A sideboard needs a serving surface that also ties its three uprights together and holds two wall angles against tipping. Taking the case's centre line and front edge as datum, the case is 1,200 mm wide and 400 deep, with 18 mm uprights centred at 0 and ±591; their 6 × 30 dowels, which stand up by 10 mm, are at x = 3 and ±594, at 42, 154, 266 and 378 back, and the angles take 3.5 × 12 screws through 2 mm of steel at x = 84.5, 106.5, 484.5 and 506.5, 378 back. It carries 400 N spread over either bay, must not sag onto drawer fronts 1.5 mm below it, gets 2 mm lippings at the front and both ends, stands flush with the case at the wall, and is made 300 times a year for heated rooms.

Sag decides the thickness. A 15 mm plywood board 408 mm deep, with 400 N spread over a clear span of 573 mm, sags 5 × 400 × 573³ / (384 × 6,000 × 114,750) = 1.4 mm, even if the stiffness of the joints is ignored. That stays inside the 1.5 mm over the drawers.

The board is sawn to 1,226 × 408 mm from veneered sheet, drilled and lacquered. With its lippings it overhangs the case by 15 mm at each end and 10 mm at the front; the rear edge is flush, so the case can stand against the wall.

All holes are blind and drilled from below. Those for the dowels are 11 mm deep, 1 mm more than the dowels need, and leave 4 mm under the serving face. The four pilot holes for the wall angles are 2.5 mm wide and also 11 mm deep.

CAD program (CadQuery, mm):

```python
"""Top."""

import cadquery as cq

WIDTH = 1200
DEPTH = 400
BOARD = 15  # top, bottom and shelf, teak-veneered plywood
UPRIGHT = 18  # ends and divider, the same
OVER_END, OVER_FRONT = 15, 10  # the top's overhang
LIPPING = 2
BACK_T = 6
HOUSING = 6  # depth of the grooves in the uprights
INSIDE, REAR = WIDTH / 2 - UPRIGHT, DEPTH - BACK_T
BAY_X = (INSIDE + UPRIGHT / 2) / 2
DOWEL_D = 6
BRACKET_T = 2
BRACKET_HOLE_AT = 16
BRACKET_PITCH = 22
DOWEL_IN_FACE, DOWEL_ROOM = 10, 1
DOWEL_FACE_HOLE = DOWEL_IN_FACE + DOWEL_ROOM
DOWEL_Y = (42, 154, 266, 378)
DOWEL_ASIDE = HOUSING / 2  # off the upright's middle, clear of its grooves
DOWEL_END_X = INSIDE + UPRIGHT / 2 + DOWEL_ASIDE
TIP_ROOM = 1
BRACKET_X = (BAY_X - 200, BAY_X + 200)
BRACKET_PILOTS = [(x + s * BRACKET_PITCH / 2, REAR - BRACKET_HOLE_AT) for x in BRACKET_X for s in (-1, 1)]
NUT_SCREW_L = 12
NUT_PILOT = 2.5
BRACKET_PILOT_DEEP = NUT_SCREW_L - BRACKET_T + TIP_ROOM  # for the wall angles' 3.5 x 12 screws

TOP_L, TOP_W = WIDTH + 2 * (OVER_END - LIPPING), DEPTH + OVER_FRONT - LIPPING
TOP_DOWELS = [(x, y) for x in (-DOWEL_END_X, DOWEL_ASIDE, DOWEL_END_X) for y in DOWEL_Y]

top = (
    cq.Workplane("XY", origin=(-TOP_L / 2, LIPPING - OVER_FRONT, 0))
    .box(TOP_L, TOP_W, BOARD, centered=False)
    .copyWorkplane(cq.Workplane("XY"))
    .pushPoints(TOP_DOWELS)
    .circle(DOWEL_D / 2)
    .cutBlind(DOWEL_FACE_HOLE)
    .pushPoints(BRACKET_PILOTS)
    .circle(NUT_PILOT / 2)
    .cutBlind(BRACKET_PILOT_DEEP)
)

result = top
```
